- Closes the brake side of a bicycle rear hub: clamps the bearing stack and seats in the frame.
- Positions from the frame's face, inward.
- Frame: 19 mm recess, and a 12 mm thru-axle that passes through the nut.
- Hub axle: M15 x 1, starting 4.5 mm in and threaded to 13 mm. The nut must not bottom on it.
- A 20 mm collar with a 15.1 mm bore stands with its face at 12 mm, and the nut clamps against it.
- Allow 10 kN for the nuts' clamping and the thru-axle together.
- It is fitted with thread locker and must take an ordinary 19 mm spanner.
- Open to mud and rain, and visible on the bike.
- 100,000 a year.

Cold heading suits a short stepped nut at 100,000 a year, so the steel is C10C, tapped and then chrome plated against the weather.

The outer 4.8 mm is 18.8 mm across and enters the frame's recess. Its end face has 134 mm² after the chamfer, so 10 kN presses at 75 MPa, which soft steel carries. Behind it the barrel grows to 22 mm, so that two flats 18.9 mm apart stand proud of the nose and give the spanner 3.7 mm of grip.

The thread runs 9 mm deep from the clamping face. The axle fills 7.5 mm of that, nearly seven full turns, and stops short of the end. Another 1.5 mm of plain hole gives the tap room before the bore closes to 12.1 mm for the thru-axle.

CAD program (CadQuery, mm):

```python
"""Left nut."""

import cadquery as cq

THRU_BORE = 12.1
END_D = 18.8
EDGE = 0.3  # broken edges
AXLE_THREAD = 15
AXLE_PITCH = 1
LEFT_NUT_D, LEFT_NUT_L, LEFT_STUB_L, LEFT_FLATS, LEFT_FLATS_L = 22, 12, 4.8, 18.9, 8.5  # for a 19 spanner
END_CHAMFER = 0.5
NUT_FLOOR = 1.5
NUT_THREAD_END = 3


def nut(outside, length, flats, flats_l):
    """An end nut, with z = 0 at the face that clamps the stack."""
    major, core = AXLE_THREAD / 2, (AXLE_THREAD - AXLE_PITCH) / 2
    floor, thread_end = length - NUT_FLOOR, length - NUT_THREAD_END
    section = [
        (major, 0), *outside,
        (END_D / 2, length - END_CHAMFER), (END_D / 2 - END_CHAMFER, length),
        (THRU_BORE / 2, length), (THRU_BORE / 2, floor),
        (core, floor), (core, thread_end), (major, thread_end),
    ]
    body = cq.Workplane("XZ").polyline(section).close().revolve(360, (0, 0, 0), (0, 1, 0))
    beside_flats = (
        cq.Workplane("XY", origin=(0, 0, length))
        .rarray(flats + LEFT_NUT_D, 1, 2, 1)
        .rect(LEFT_NUT_D, 2 * LEFT_NUT_D)
        .extrude(-flats_l)
    )
    return body.cut(beside_flats)


barrel, step = LEFT_NUT_D / 2, LEFT_NUT_L - LEFT_STUB_L
outside = [(barrel - EDGE, 0), (barrel, EDGE), (barrel, step - EDGE), (barrel - EDGE, step), (END_D / 2, step)]

result = nut(outside, LEFT_NUT_L, LEFT_FLATS, LEFT_FLATS_L)
```
